Design the distance piece between the two ball bearings of a hand-moved elbow joint.
- The bearings' inner rings have a 17 mm bore and face each other 76 mm apart. Their faces reach out to 21.2 mm diameter on the upper bearing and 22.8 on the lower.
- The housing's bore between them is 32 mm, up to 1 mm below the upper bearing, where that bearing's 30 mm seat begins. The upper bearing's outer ring begins level with its inner ring.
- An end screw clamps rings and spacer with up to 10 kN.
- The 17 mm spindle is pressed in last, from above, when the spacer is already shut in and can't be reached. The spindle's end has a lead-in of 0.6 mm on the radius.
- Needed: 150 a year. The bearings are sealed, so the space stays dry.

Two jobs: pass the clamping force from ring to ring, and be roughly in line when the spindle arrives blind.

For the first, a tube 21 mm outside and 17.3 mm inside bears on the inner rings alone. At its chamfered ends 75 mm² remain, so 10 kN gives 133 MPa, which free-cutting steel carries.

For the second, a 31 mm rim near the upper end lies in the 32 mm bore. The tube can then sit at most 0.5 mm off centre, and the spindle's 0.6 mm lead-in with the bore's own 0.3 mm chamfer picks it up. The rim is 3 mm wide and stops 2 mm short of the end, so it stays 1 mm clear of the seat's step and can't touch the outer ring.

It is turned, drilled and parted from bar, and the rim end is faced afterwards to bring the length to 76 mm. Blackening is protection enough in a sealed space.

CAD program (CadQuery, mm):

```python
"""Elbow spacer. Its rim centres it in the housing until the spindle is in. Z points up, from 2 mm below the spacer's upper end."""

import cadquery as cq

HOUSING_BOTTOM = -84
ELBOW_BEARING = (17, 35, 10)
ELBOW_SEAT_Z = (HOUSING_BOTTOM, 2)
ELBOW_BORE = 32


def section(outer, inner):
    """Half section of a round piece: its outside and its bore as (diameter, z), both with z rising."""
    return cq.Workplane("XZ").polyline([(d / 2, z) for d, z in outer + inner[::-1]]).close()


def broken(d, z0, z1, edge):
    """A diameter from z0 to z1 with a chamfer at each end; a negative edge opens a bore."""
    return [(d - 2 * edge, z0), (d, z0 + abs(edge)), (d, z1 - abs(edge)), (d - 2 * edge, z1)]


def turned(outer, inner):
    return section(outer, inner).revolve(360, (0, 0, 0), (0, 1, 0))


SPACER_ENDS = (ELBOW_SEAT_Z[0] + ELBOW_BEARING[2], ELBOW_SEAT_Z[1])
SPACER_TUBE, SPACER_RIM = broken(21, *SPACER_ENDS, 0.3), (SPACER_ENDS[1] - 5, SPACER_ENDS[1] - 2)
ELBOW_SPACER = (
    [*SPACER_TUBE[:2], (21, SPACER_RIM[0]), *broken(ELBOW_BORE - 1, *SPACER_RIM, 0.5), (21, SPACER_RIM[1]), *SPACER_TUBE[2:]],
    broken(17.3, *SPACER_ENDS, -0.3),
)

result = turned(*ELBOW_SPACER)
```
